A welding robot's fixed foot joins its floor pedestal to the waist reducer. Heights are from the pedestal face, distances from the waist axis. Four M16 threads lie below on a 248 mm square. The reducer's 160 mm pilot seats at 237 mm, with nine M10 threads on a 128 mm circle opening downward. Under it sits a cable pipe's 78 mm flange, 6 mm thick; a 20 mm harness leaves its 44 mm bore for a 172 × 194 mm connector panel, 148 mm behind the axis and from 22 mm up. A travel stop bolts to the right side, 117 mm out and 217 to 242 mm up, and passes on 11 kN at 215 mm radius in a crash. Two M6 gauge screws go in the front, 193 mm up. Two earth straps are held by M6 screws at the back, 9 mm up and 92 and 108 mm to the left, on bare metal. The waist twists with 1,225 N·m and tilts with 1.6 kN·m. Above 228 mm, stay inside 200 mm radius. Spatter and dust; 1,500 a year.

The foot must be stiff, hollow and open at the back, and its weight never moves, so it is a cored sand casting in iron, milled where things mate. The wall is 15 mm and leans in 1.1° for draft.

The foot is open underneath. That lets the nine M10 screws go up through the roof into the reducer before the base is set down. The roof is 19 mm thick, 17 mm under the screw heads. The pipe's flange drops into a recess 6 mm deep, flush with the reducer's seat.

A flange 290 mm wide and 18 mm thick carries the four M16 screws on milled seats. Tilting at 1.6 kN·m is worst over a corner, where it puts about 1,600/(√2 × 0.248) = 4.6 kN on one screw, which is little for an M16.

The stop's two M10 threads are 229 mm up, where they run into the solid roof instead of the thin wall. The rear window is 132 × 160 mm, so the panel has a border for six M5 screws. Four plain holes in the flange hold the casting for milling.

CAD program (build123d, mm):

```python
"""Base."""

import math
from collections import namedtuple
from functools import cache
from build123d import *

DRAFT, LEAST_DRAFT = 1.5, 1.1
LEAD_IN = 0.5
PITCH = {3: 0.5, 4: 0.7, 5: 0.8, 6: 1, 8: 1.25, 10: 1.5, 12: 1, 16: 2, 20: 1.5}  # M12 and M20 are the fine threads of fittings
CLEARANCE = {3: 3.4, 4: 4.5, 5: 5.5, 6: 6.6, 8: 9, 10: 11, 16: 18, 20: 22}  # ISO 273 medium, but for M16, which has 17.5 there
COUNTERBORE = {4: 7.5, 5: 9.5, 6: 11, 10: 18, 16: 32}
WAYS = {"+X": (1, 0, 0), "-X": (-1, 0, 0), "+Y": (0, 1, 0), "-Y": (0, -1, 0), "+Z": (0, 0, 1), "-Z": (0, 0, -1)}
Holes = namedtuple("Holes", "kind way level spots d depth through head sink", defaults=(False, 0, 0))
Bore = namedtuple("Bore", "way spot d mouth floor lead_in")  # a seat has a lead-in and is finished to IT7; a room is only cleared


def ring(d, count, start=0, centre=(0, 0)):
    return polar(d, [start + 360 * k / count for k in range(count)], centre)


def polar(d, angles, centre=(0, 0)):
    return [(centre[0] + d / 2 * math.cos(math.radians(a)), centre[1] + d / 2 * math.sin(math.radians(a))) for a in angles]


def both_sides(spots):
    return [(u, side * v) for u, v in spots for side in (1, -1)]


def tapped(way, level, spots, size, depth, through=False):
    return Holes("tap", way, level, spots, size, depth, through)


def cleared(way, level, spots, size, depth, sink=0):
    return Holes("drill", way, level, spots, CLEARANCE[size], depth, True, COUNTERBORE[size] if sink else 0, sink)


def seat(way, d, mouth, floor, spot=(0, 0)):
    return Bore(way, spot, d, mouth, floor, LEAD_IN)


def room(way, d, mouth, floor, spot=(0, 0)):
    return Bore(way, spot, d, mouth, floor, 0)


J1_CARRIER_D = 160
J1_CARRIER_Z = 237
J1_CARRIER_SPOTS = ring(128, 9)
FOOT, FOOT_R, FOOT_T, FOOT_SEAT = 290, 18, 18, 16
FOOT_SPOTS = both_sides([(124, 124), (-124, 124)])
STOCK = 3  # on the castings' machined faces
BASE_H, BASE_ROOF, BASE_REAR = 240, 218, -148
BASE_PLAN = [(50, -50, 73), (50, 50, 73), (-50, 63, 60), (-139.5, 87, 14), (-139.5, -87, 14), (-50, -63, 60)]  # at the foot
BASE_HOLLOW = [(50, -50, 58), (50, 50, 58), (-50, 63, 45), (-130, 78, 8), (-130, -78, 8), (-50, -63, 45)]  # inside a 15 mm wall
WINDOW_W, WINDOW_Z = 132, (34, 194)  # behind the connector panel
PANEL_SPOTS = [(y, z) for y in (-78, 78) for z in (33, 119, 205)]
BASE_EARTHS = [(y, FOOT_T / 2) for y in (92, 108)]
PIPE_BORE, PIPE_FLANGE_D, PIPE_SEAT_Z, PIPE_SPOTS = 44, 78, 231, ring(64, 4, 45)
GAUGE_X, GAUGE_Z, GAUGE_CUTTER = 117.5, 193, (50, 14)  # a side cutter of that diameter and width mills the seat of the two gauge screws
GAUGE_HOLES = [tapped("+X", GAUGE_X, [(-35, GAUGE_Z), (-3, GAUGE_Z)], 6, 14, True)]  # two screws blank the threads for the mastering gauge
GAUGE_OVERRUN = 6  # the seat stays flat this far past each screw
GAUGE_SEAT_ENDS = [y + side * GAUGE_OVERRUN for (y, _), side in zip(GAUGE_HOLES[0].spots, (-1, 1))]
STOP_T = 25
J1_STOP_Z = 217
J1_STOP_Y = -117
J1_STOP_SPOTS = [(x, J1_STOP_Z + 12) for x in (-28, 28)]
BASE_TOOLING = cleared("+Z", FOOT_T, both_sides([(80, 134), (-80, 134)]), 8, FOOT_T)  # screws hold it here for milling
BASE_BORES = [seat("+Z", J1_CARRIER_D, BASE_H, J1_CARRIER_Z), seat("+Z", PIPE_FLANGE_D, J1_CARRIER_Z, PIPE_SEAT_Z), room("+Z", PIPE_BORE, PIPE_SEAT_Z, BASE_ROOF - 1)]
BASE_HOLES = [
    cleared("+Z", FOOT_T, FOOT_SPOTS, 16, FOOT_T, FOOT_T - FOOT_SEAT),
    cleared("-Z", BASE_ROOF, J1_CARRIER_SPOTS, 10, J1_CARRIER_Z - BASE_ROOF, 2)._replace(head=20),
    tapped("+Z", PIPE_SEAT_Z, PIPE_SPOTS, 5, PIPE_SEAT_Z - BASE_ROOF, True),
    tapped("-X", BASE_REAR, PANEL_SPOTS, 5, 9),
    tapped("-Y", J1_STOP_Y, J1_STOP_SPOTS, 10, 22),
    tapped("-X", BASE_REAR, BASE_EARTHS, 6, 12),
]


def plane(way, level, spot=(0, 0)):
    """A plane that looks along way. Its x is the frame's y on an X face and the frame's x on the others."""
    origin = list(spot)
    origin.insert("XYZ".index(way[1]), level)
    return Plane(tuple(origin), (0, 1, 0) if way[1] == "X" else (1, 0, 0), WAYS[way])


def belt(circles, grow=0):
    """The outline of a belt that runs anticlockwise round circles (u, v, radius)."""
    circles = [(Vector(u, v), r + grow) for u, v, r in circles]
    runs = []
    for (a, ra), (b, rb) in zip(circles, circles[1:] + circles[:1]):
        out = (b - a).normalized().rotate(Axis.Z, -math.degrees(math.acos((ra - rb) / (b - a).length)))
        runs.append((a + out * ra, b + out * rb))
    with BuildSketch(mode=Mode.PRIVATE) as outline:
        with BuildLine():
            for (start, end), (following, _) in zip(runs, runs[1:] + runs[:1]):
                Line(start, end)
                TangentArc(end, following, tangent=end - start)
        make_face()
    return outline.sketch


def rounded(points, radius):
    with BuildSketch(mode=Mode.PRIVATE) as outline:
        Polygon(*points, align=None)
        fillet(outline.vertices(), radius)
    return outline.sketch


def oblong(u, v, radius):
    return rounded([(u[0], v[0]), (u[1], v[0]), (u[1], v[1]), (u[0], v[1])], radius)


def slab(outline, axis, start, end, draft=0, edge=0):
    """An outline drawn out along an axis from start to end, narrowing by draft, its far edge rounded."""
    on = plane({"X": "+X", "Y": "-Y", "Z": "+Z"}[axis], start)
    way = Vector(WAYS["+" + axis]) * math.copysign(1, end - start)
    face = on.location * outline.face()
    with BuildPart(mode=Mode.PRIVATE) as part:
        extrude(face if face.normal_at().dot(way) > 0 else -face, abs(end - start), taper=draft)
        if edge:
            fillet(part.faces().sort_by(Axis((0, 0, 0), way))[-1].edges(), edge)
    return part.part


def rod(d, axis, start, end, centre=(0, 0)):
    return Solid.make_cylinder(d / 2, abs(end - start), plane("+" + axis, min(start, end), centre))


def cut(*solids):
    add(solids, mode=Mode.SUBTRACT)


def face_off(way, level):
    split(bisect_by=plane(way, level), keep=Keep.BOTTOM)


def drill(patterns, frame=Location()):
    """Cuts hole patterns. Under a blind thread the tap drill goes three pitches deeper."""
    tools = []
    for h in patterns:
        steps = [(h.head, -0.5, h.sink), (h.d, h.sink, h.depth)] if h.sink else [(h.d, -0.5, h.depth)]
        if h.kind == "tap" and not h.through:
            steps.append((round(h.d - PITCH[h.d] + 0.01, 1), h.depth, h.depth + 3 * PITCH[h.d]))
        tool = revolved([(0, 0.5), *[(d / 2, -z) for d, *ends in steps for z in ends], (0, -steps[-1][2])])
        tools += [frame * plane(h.way, h.level, spot).location * tool for spot in h.spots]
    cut(*tools)


def bore_out(bores):
    for b in bores:
        r, depth = b.d / 2, abs(b.mouth - b.floor)
        mouth = [(r + b.lead_in, 0), (r, -b.lead_in)] if b.lead_in else [(r, 0)]
        cut(plane(b.way, b.mouth, b.spot).location * revolved([(0, 0), *mouth, (r, -depth), (0, -depth)]))


def revolved(points):
    with BuildPart(mode=Mode.PRIVATE) as part:
        with BuildSketch(Plane.XZ):
            Polygon(*points, align=None)
        revolve(axis=Axis.Z)
    return part.part


@cache
def base_skin():
    with BuildPart() as skin:
        add(slab(oblong((BASE_REAR - 5, FOOT / 2), (-FOOT / 2, FOOT / 2), FOOT_R), "Z", -STOCK, FOOT_T, DRAFT))
        add(slab(belt(BASE_PLAN), "Z", -STOCK, BASE_H + STOCK, LEAST_DRAFT, 6))
    return skin.part


@cache
def base_room():
    with BuildPart() as hollow:
        add(slab(belt(BASE_HOLLOW), "Z", -STOCK, BASE_ROOF, 1))
        face_off("-X", BASE_REAR + 16)
        add(slab(oblong((-WINDOW_W / 2, WINDOW_W / 2), WINDOW_Z, 10), "X", BASE_REAR + 20, BASE_REAR - 25))
        add(rod(PIPE_BORE - 2 * STOCK, "Z", BASE_ROOF - 1, BASE_H + STOCK))
    return hollow.part


with BuildPart() as base:
    add(base_skin())
    cut(base_room())
    face_off("-Z", 0)
    face_off("+Z", BASE_H)
    face_off("-X", BASE_REAR)
    with Locations((0, J1_STOP_Y, J1_STOP_Z)):
        Box(FOOT, STOP_T, STOP_T, align=(Align.CENTER, Align.MAX, Align.MIN), mode=Mode.SUBTRACT)
    cutter, width = GAUGE_CUTTER
    cut(slab(belt([(GAUGE_X + cutter / 2, y, cutter / 2) for y in GAUGE_SEAT_ENDS]), "Z", GAUGE_Z - width / 2, GAUGE_Z + width / 2))
    bore_out(BASE_BORES)
    drill([*BASE_HOLES, *GAUGE_HOLES, BASE_TOOLING])

result = base.part
```
